This plate hangs under a quadcopter, carries its battery and holds a robot arm below. Datum: plate centre, x along the aircraft. Three are needed a year.

- Four posts above, M4, at (±52, ±41).
- Three arm spacers below, M4, on radius 60 at 60°, 180° and 300°. They pull with about 25 N.
- Two upright side plates, 2 mm thick, each with two 14 mm tabs, at (±30, ±41).
- Battery on top, on a 5 mm foam pad: 170 x 66 mm, 1.16 kg, centred and lengthwise. Two straps, 16 x 1.5 mm, at y = ±16, run round its ends and under the deck.
- Autopilot, 84 x 44 mm, centred on (4, -66), on four 5 mm damping pads at its corners; adapter, 48 x 18 mm, on (0, 79).
- Leads pass in 16 mm grommets for 2 mm sheet at (-47, -58) and (12, 58).
- Indoors; keep it light.

Everything here lies in one plane, so the deck is a flat 2 mm plate routed from phenolic laminate, the thickness the grommets take.

The outline follows what stands on it. A tray 184 x 76 mm carries the battery, and a ledge on each side reaches y = ±90 under the electronics. The ledges taper outward, because their corners would carry nothing.

The strap slots are 20 x 2.5 mm and stand at x = ±85.75, just outside the battery's ends, so the straps run straight down. They leave 5 mm of plate beyond them. The tab slots are 19 x 2.2 mm with round ends. Their straight part is 16.8 mm, so a square 14 mm tab clears the rounds.

Post and spacer holes are 4.5 mm, which gives M4 screws some play. The spacers' button-head screws go in from above, and the one at 180° has its head under the battery. The head stands 2.2 mm high, so the battery must never be strapped on without its 5 mm foam pad. The one at 300° has its head under the autopilot, whose 5 mm damping pads leave 2.8 mm above it. A 28 x 44 mm window under the battery saves weight where no screw or slot needs the plate.

CAD program (CadQuery, mm):

```python
"""Deck."""

import cadquery as cq

CLEAR = {2: 2.2, 2.5: 2.7, 3: 3.4, 4: 4.5}
PLATE_T = 2
POSTS = [(x, y) for x in (-52, 52) for y in (-41, 41)]
DECK_HALF, DECK_TRAY, DECK_LEDGE = 92, 38, (50, 90)
SIDE_Y, TAB_W, TAB_AT = POSTS[-1][1], 14, 30
BATTERY = (170, 66, 52)
STRAP_W = 16
STRAP_T = 1.5
STRAP_AT = 16
DECK_WINDOW = (16, 16, 8)
DECK_HOLES = [(-47, -58), (12, 58)]
SPACER_R = 60


def mirrored(corners):
    """The corners of one side, followed by those of the other side of the x axis."""
    return corners + [(x, -y) for x, y in reversed(corners)]


TAB_SLOTS = [(x, y) for x in (-TAB_AT, TAB_AT) for y in (-SIDE_Y, SIDE_Y)]
TAB_SLOT = (TAB_W + 5, PLATE_T + 0.2)

side = [(DECK_HALF, DECK_TRAY), (DECK_LEDGE[0] + 16, DECK_TRAY), DECK_LEDGE]
corners = mirrored(side + [(-x, y) for x, y in reversed(side)])

lightening = cq.Workplane("XY").rect(28, 44).extrude(PLATE_T).edges("|Z").fillet(6)

result = (
    cq.Workplane("XY")
    .polyline(corners)
    .close()
    .extrude(PLATE_T)
    .edges("|Z")
    .edges("not (<X or >X)")
    .fillet(6)
    .edges("|Z")
    .edges("<X or >X")
    .fillet(4)
    .pushPoints(POSTS)
    .circle(CLEAR[4] / 2)
    .cutBlind(PLATE_T)
    .polarArray(SPACER_R, 60, 360, 3)
    .circle(CLEAR[4] / 2)
    .cutBlind(PLATE_T)
    .pushPoints(TAB_SLOTS)
    .slot2D(*TAB_SLOT)
    .cutBlind(PLATE_T)
    .rarray(BATTERY[0] + STRAP_T, 2 * STRAP_AT, 2, 2)
    .slot2D(STRAP_W + 4, STRAP_T + 1, 90)
    .cutBlind(PLATE_T)
    .pushPoints(DECK_HOLES)
    .circle(DECK_WINDOW[2])
    .cutBlind(PLATE_T)
    .cut(lightening)
)
```
